- Stands under the root of a cantilever arm in a belt perforator and leads its load into the welded base.
- Datum: centre of the foot; X points along the arm, Z up.
- Below: a flat 4 mm steel deck at z = 0.
- Above: a horizontal steel tube 150 mm wide in X, centred on the column, its underside at z = 461 mm, flat to 66 mm either side of centre and rounded 9 mm at the corners. The arm starts in the plane x = 75 mm, from this tube's side and from the top 15 mm of the column.
- Two upright 10 mm steel brace plates meet the column in the plane x = 75 mm, centred on y = -42 and +42 mm.
- The flat sheet wall of a cabinet, bolted on after welding, lies in the plane x = -75 mm.
- Worst load, with the arm's far end unsupported: 2.3 kN m in the X-Z plane and 2 kN down.
- Indoor workshop; 30 a year.

The column must hold 2.3 kN m and offer a flat face to two braces. I take cold-formed S235 tube, 150 x 150 x 6, sawn square to 461 mm. At 150 mm its side is flush with the tube above, so the braces and the arm start from one plane.

With sharp corners the section modulus would be (150⁴ - 138⁴) / (6 x 150) = 159,500 mm³. The rounded corners leave 155,000 mm³, so the bending stress is 15 N/mm² even if the column takes the whole moment alone. The size is set by the joints and by stiffness, not by strength.

The corners are rounded 9 mm, which leaves the face flat to 66 mm either side of centre. The braces reach only 47 mm.

The tube above is rounded likewise, so over the column's two walls across X there is a groove, 0.5 mm high inside and 9 mm outside. The weld fills it, and is ground flush on both sides before the arm goes on, since the cabinet's wall lies against the far one.

Welding closes both ends. A 7 mm hole, 60 mm above the foot in the face away from the braces, lets the hot air out.

The part in build123d (millimetres):

```python
"""Middle column."""

from build123d import *

X, Y, Z = Vector(1, 0, 0), Vector(0, 1, 0), Vector(0, 0, 1)
BASE_Z = 120
BASE_TUBE = 80
DECK_T = 4
DECK_Z = BASE_Z + BASE_TUBE + DECK_T
COLUMN = 150
COLUMN_WALL = 6
COLUMN_TOP = 665


def circles(d, *at):
    with BuildSketch() as sketch:
        with Locations(*(at or [(0, 0)])):
            Circle(d / 2)
    return sketch.sketch


def box_section(w, h, wall):
    """Cold-formed hollow section."""
    with BuildSketch() as sketch:
        RectangleRounded(w, h, 1.5 * wall)
        RectangleRounded(w - 2 * wall, h - 2 * wall, 0.5 * wall, mode=Mode.SUBTRACT)
    return sketch.sketch


def pad(sketch, axis, start, end, mode=Mode.ADD):
    plane, way = {"x": (Plane.YZ.offset(start), X), "y": (Plane.XZ.offset(-start), Y), "z": (Plane.XY.offset(start), Z)}[axis]
    extrude(plane * sketch, amount=end - start, dir=way, mode=mode)


def cut(sketch, axis, start, end):
    pad(sketch, axis, start, end, Mode.SUBTRACT)


with BuildPart() as part:
    pad(box_section(COLUMN, COLUMN, COLUMN_WALL), "z", 0, COLUMN_TOP - DECK_Z)
    cut(circles(7, (0, 60)), "x", -COLUMN, 0)  # vent for welding

result = part.part
```
